Needed 30,000 times a year, this piece closes a servo motor's frame, guides its rear bearing and carries its brake, with 136 N across the bearing, 78 N along it and 3.1 N m from the brake. Counting rearwards from the frame seam, the frame's 74.2 H7 bore reaches to -4 mm, a 28 x 8 mm bearing lies at -6 to 2 with a 1.4 mm wave washer behind, and at 5.5 begin a housing with a 73 H7 bore and a 65.95 mm brake body with M3 screws on a 58 mm circle at 45°, 165° and 285°. M4 tie screws pass at (-21, 35.5) and each quarter turn, a 3 mm dowel at (21, 35.5); an M3 earth screw sits in front at radius 23.5 mm, 147°, two M2.5 gland screws enter the top at x ±7.5, z 2.75, leads enter there at z -4.25, 8 mm wide, and resin fills radii 17.6 to 34.4 mm up to -1.8. Frame and housing share an 80 mm square outline, its corners scooped to 25.5 mm from the centre lines, and the gland's gasket needs one flat seat across both and this piece, 20.8 mm wide and 39.5 mm above the axis. The rotor's 32 mm balance ring ends at -7, and its shaft, 12 mm thick in the bearing, runs on into the brake.

Most of the bearing sits in front of the seam and the brake behind it, so the bracket is a thin web with a boss reaching forward inside the resin's 17.6 mm radius. That nesting costs no motor length. A380 is die-cast, then the fits are turned.

- The front spigot is 74.2 js6, to centre the bearing. The rear one has a looser f7 fit, since it only locates a housing. Each has an O-ring groove.
- The bearing seat continues to 3.4 mm, which leaves exactly 1.4 mm for the wave washer.
- The web is 3 mm thick between its ribs. Bosses lengthen the three M3 brake threads.
- A 66 mm recess, 3.5 mm deep, centres the brake body.
- The front spigot is notched at the top, where the leads come in.
- A raised pad takes the earth lug, and a thicker pad under the top keeps metal round the gland screws.

Two lever notches at the frame seam help dismantling.

CAD program (CadQuery, mm):

```python
"""Rear bracket.

z runs rearwards from the frame seam and y is up. REAR_Z, REAR_BEARING_Z, WINDOW_Z, EARTH_Z and the gland's places along z count from the motor's flange face, 62.5 mm in front of that seam.
"""

import math
import cadquery as cq

SIDE = 80
SCOOP = 25.5  # from the centre lines to the walls of the corner scoops
SCOOP_R = 7
EDGE_R = 2
FRONT_L = 11
FRAME_L = 51.5
REAR_L = 5.5
REAR_Z = FRONT_L + FRAME_L
SEAM = 0.3  # broken edge at a seam
SCREW_U, SCREW_V = 21, 35.5  # tie screws lie in a pinwheel; COVER_AT is its mirror image, where the dowel sits
TIE_AT = [(-SCREW_U, SCREW_V), (SCREW_V, SCREW_U), (SCREW_U, -SCREW_V), (-SCREW_V, -SCREW_U)]
COVER_AT = [(-x, y) for x, y in TIE_AT]
DOWEL_D = 3
DOWEL_FIT = 0.01
DOWEL_AT = COVER_AT[0]
PRY_W, PRY_L, PRY_DEEP = 7, 1, 1.5  # notches for a lever, in both sides
CLEAR = {2.5: 2.9, 3: 3.4, 4: 4.5}  # clearance holes
STOCK = 0.5  # on machined faces
DRAFT_REAR = 2
RIB_T = 2.4
BOSS_D = 7.5
ROOT_R = 0.5  # where ribs, bosses and spigots rise
REGISTER_D = 73  # H7
REGISTER_L = 4
SPIGOT_L = 3.5
FIT = 0.05  # off a spigot's diameter, H7/f7
BRACKET_FIT = 0  # the front spigot, which centres the bearing in the frame, has a transition fit, H7/js6
REGISTER_STOCK = 0.1  # the shrink fit widens the frame, so its registers are bored after potting, true to the stator's bore
GROOVE_W, GROOVE_DEEP, GROOVE_LAND = 1.4, 0.78, 0.2
LEAD = 0.3  # lead-in chamfer
REAR_BEARING = (12, 28, 8, 17.1)  # 6001, floating
REAR_BEARING_Z = 56.5
WAVE_H = 1.4
STATOR_D = 74
REAR_REGISTER_D = STATOR_D + 2 * REGISTER_STOCK  # H7
EARTH_R = 23.5
EARTH_ANGLE = 147
EARTH_BOSS_H = 1.3
BRAKE_D = 66
BRAKE_PCD = 58
MOUNT_ANGLES = (45, 165, 285)
GLAND_W = 20
GLAND_FROM = 52.5
GLAND_TO = 79
GLAND_SUNK, GLAND_MARGIN, GLAND_SEAT_R = 0.5, 0.4, 2  # one flat seat across three housings, below their draft and seams
GLAND_SCREW_X = 7.5
GLAND_SCREW_Z = REAR_Z + REAR_L / 2
WINDOW_W, WINDOW_L, WINDOW_Z = 8, 3.5, 58.25  # for the phase leads and earth
LOCK_D = 6


def polar(r, angle):
    return r * math.cos(math.radians(angle)), r * math.sin(math.radians(angle))


def circle_of(pcd, angles):
    return [polar(pcd / 2, a) for a in angles]


def drawn(points):
    """A closed outline; a third number rounds that corner."""
    sketch = cq.Sketch().face(cq.Wire.makePolygon([cq.Vector(p[0], p[1], 0) for p in points], close=True))
    for x, y, radius in [p for p in points if len(p) > 2]:
        sketch = sketch.reset().vertices(cq.selectors.NearestToPointSelector((x, y, 0))).fillet(radius)
    return sketch.reset()


def turned(points):
    """An outline of (radius, z), revolved about the z axis."""
    return cq.Workplane("XZ").placeSketch(drawn(points)).revolve(360, (0, 0), (0, 1))


def chips(contour, air):
    """What a lathe takes off down to this contour, coming from z = air."""
    return turned([*contour, (contour[-1][0], air), (contour[0][0], air)])


def spigot(d, shoulder, length, fit=FIT):
    """Contour of a spigot for a bore d, from its tip to the rim of its shoulder."""
    r, way = (d - fit) / 2, math.copysign(1, length)
    return [(r - LEAD, shoulder + length), (r, shoulder + length - way * 2 * LEAD), (r, shoulder), (0.62 * SIDE, shoulder)]


def groove(d, shoulder, way):
    """Floor radius and flanks of the O-ring's groove beside a shoulder."""
    return d / 2 - GROOVE_DEEP, *sorted((shoulder + way * GROOVE_LAND, shoulder + way * (GROOVE_LAND + GROOVE_W)))


def groove_ring(r, z0, z1):
    return turned([(r, z0), (r + 2, z0), (r + 2, z1), (r, z1)])


def roots(part):
    """The sharp inside corners of a piece."""
    shape = part.val()

    def is_root(edge):
        faces = edge.ancestors(shape, "Face").Faces()
        if len(faces) != 2:
            return False
        middle = edge.positionAt(0.5)
        a, b = [face.normalAt(middle) for face in faces]
        return a.dot(b) < 0.9 and shape.isInside(middle + (a - b).normalized() * 0.03)

    return part.edges().filter(is_root)


def body_corners():
    """Corners of the body's outline with their radii."""
    quarter = [(SIDE / 2, SCOOP, EDGE_R), (SCOOP, SCOOP, SCOOP_R), (SCOOP, SIDE / 2, EDGE_R)]
    return [(c * x - s * y, s * x + c * y, r) for c, s in ((1, 0), (0, 1), (-1, 0), (0, -1)) for x, y, r in quarter]


def body_block(z, length, angle):
    """A length of the body's outline that narrows toward the rear."""
    return cq.Workplane("XY", origin=(0, 0, z)).placeSketch(drawn(body_corners())).extrude(length, taper=angle)


def top_face(z):
    """The body's upper side at z, looking out of it."""
    return cq.Workplane(cq.Plane(origin=(0, SIDE / 2, z), xDir=(1, 0, 0), normal=(0, 1, 0)))


def gland_seat(start):
    """What is milled for the gland's gasket from a housing that begins at this z."""
    return (
        top_face((GLAND_FROM + GLAND_TO) / 2 - start)
        .rect(GLAND_W + 2 * GLAND_MARGIN, GLAND_TO - GLAND_FROM + 2 * GLAND_MARGIN)
        .extrude(GLAND_SUNK, both=True)
        .edges("|Y")
        .fillet(GLAND_SEAT_R)
    )


def pry_notches(z, way):
    """Two notches that are open toward the seam at z and go this way into a bracket."""
    outlines = (
        cq.Sketch()
        .push([(-SIDE / 2, 0), (SIDE / 2, 0)])
        .rect(2 * PRY_DEEP, PRY_W)
        .reset()
        .vertices()
        .fillet(ROOT_R)
        .reset()
    )
    return (
        cq.Workplane("XY", origin=(0, 0, z + way * PRY_L))
        .placeSketch(outlines)
        .extrude(-way * (PRY_L + STOCK), taper=-5)
    )


REAR_SEAT_R = REAR_BEARING[1] / 2
BOSS_Z = REAR_BEARING_Z - REAR_Z
WAVE_SEAT_Z = BOSS_Z + REAR_BEARING[2] + WAVE_H
SHAFT_HOLE_R = 7
STATOR_SPIGOT_CUT, STATOR_GROOVE = spigot(REAR_REGISTER_D, 0, -REGISTER_L, BRACKET_FIT), groove(REAR_REGISTER_D, 0, -1)
REAR_BORE_CUT = [(REAR_SEAT_R + LEAD, BOSS_Z), (REAR_SEAT_R, BOSS_Z + LEAD), (REAR_SEAT_R, WAVE_SEAT_Z), (SHAFT_HOLE_R, WAVE_SEAT_Z), (SHAFT_HOLE_R, REAR_L + 1)]
REAR_SPIGOT_CUT, REAR_GROOVE = spigot(REGISTER_D, REAR_L, SPIGOT_L), groove(REGISTER_D, REAR_L, 1)
BRAKE_SEAT_CUT = [(BRAKE_D / 2 + LEAD, REAR_L + SPIGOT_L), (BRAKE_D / 2, REAR_L + SPIGOT_L - LEAD), (BRAKE_D / 2, REAR_L), (SHAFT_HOLE_R - 1, REAR_L)]
GLAND_THREAD = 6
REAR_WEB = 2.5
EARTH_AT, EARTH_Z = polar(EARTH_R, EARTH_ANGLE), REAR_Z + REAR_WEB - EARTH_BOSS_H


def rear_bracket_casting():
    back, tip, web = REAR_L + STOCK, REAR_L + SPIGOT_L, REAR_WEB
    casting = (
        body_block(-STOCK, REAR_L + 2 * STOCK, DRAFT_REAR)
        .faces(">Z")
        .edges()
        .chamfer(STOCK + SEAM)
        .cut(cq.Workplane("XY").cylinder(4 * REAR_L, 36))
    )
    casting = casting.union(turned([  # bearing boss, web and both spigots
        (6.6, back), (6.3, WAVE_SEAT_Z - STOCK), (13.15, WAVE_SEAT_Z - STOCK, 0.8), (13.65, BOSS_Z), (16.5, BOSS_Z, 0.5), (17.1, web, 1.5), (34.35, web, 1.5),
        (34.8, -REGISTER_L), (37.35, -REGISTER_L), (37.55, -STOCK), (37.05, back), (36.85, tip), (BRAKE_D / 2 - 0.35, tip), (BRAKE_D / 2 - 0.65, back, 0.8)]))

    # ribs, and a pad for the screws from above
    height = web + 0.3
    lean = height * math.tan(math.radians(4))
    rib = (
        cq.Workplane("XY", origin=(25.5, 0, web + 0.5))
        .rect(20, RIB_T + 0.4)
        .workplane(offset=-height)
        .rect(20 - 2 * lean, RIB_T + 0.4 - 2 * lean)
        .loft()
    )
    for angle in MOUNT_ANGLES:
        casting = casting.union(rib.rotate((0, 0, 0), (0, 0, 1), angle))
    pad_root = cq.Sketch().rect(21, 4.6).vertices().fillet(1.5).reset()
    pad_top = cq.Sketch().rect(21 - 2 * lean, 4.6 - 2 * lean).vertices().fillet(1.5 - lean).reset()
    pad = (
        cq.Workplane("XY", origin=(0, 32.7, web + 0.5))
        .placeSketch(pad_root, pad_top.moved(cq.Location(cq.Vector(0, 0, -height))))
        .loft()
    )
    casting = casting.union(pad)

    for x, y in circle_of(BRAKE_PCD, MOUNT_ANGLES):
        casting = casting.union(
            cq.Workplane(obj=cq.Solid.makeCone(BOSS_D / 2 - 0.4, BOSS_D / 2 - 0.1, web + 1, cq.Vector(x, y, -STOCK)))
        )
    # left bare for the earth lug
    casting = casting.union(
        cq.Workplane(obj=cq.Solid.makeCone(LOCK_D / 2 + 0.2, LOCK_D / 2 + 0.4, EARTH_BOSS_H + 0.5, cq.Vector(*EARTH_AT, EARTH_Z - REAR_Z)))
    )
    casting = roots(casting).fillet(ROOT_R)

    # the leads pass the spigot here
    window = (
        cq.Workplane("XY", origin=(0, STATOR_D / 2, WINDOW_Z + WINDOW_L / 2 - REAR_Z))
        .rect(WINDOW_W + 1, 8)
        .extrude(-3, taper=-10)
    )
    return casting.cut(pry_notches(0, 1)).cut(window)


bracket = (
    rear_bracket_casting()
    .cut(chips(STATOR_SPIGOT_CUT, -10))
    .cut(chips([*REAR_BORE_CUT, (0, REAR_BORE_CUT[-1][1])], -10))
    .cut(chips(REAR_SPIGOT_CUT, 15))
    .cut(chips(BRAKE_SEAT_CUT, 15))
    .cut(groove_ring(*STATOR_GROOVE))
    .cut(groove_ring(*REAR_GROOVE))
)
bracket = (
    bracket.copyWorkplane(cq.Workplane("XY", origin=(0, 0, REAR_L + SPIGOT_L)))
    .pushPoints(TIE_AT)
    .hole(CLEAR[4])
    .pushPoints([EARTH_AT, *circle_of(BRAKE_PCD, MOUNT_ANGLES)])
    .hole(3)
    .pushPoints([DOWEL_AT])
    .hole(DOWEL_D - DOWEL_FIT)
)
bracket = bracket.cut(gland_seat(REAR_Z))
bracket = (
    bracket.copyWorkplane(top_face(GLAND_SCREW_Z - REAR_Z))
    .pushPoints([(-GLAND_SCREW_X, 0), (GLAND_SCREW_X, 0)])
    .hole(2.5, GLAND_THREAD + 1)
)

result = bracket
```
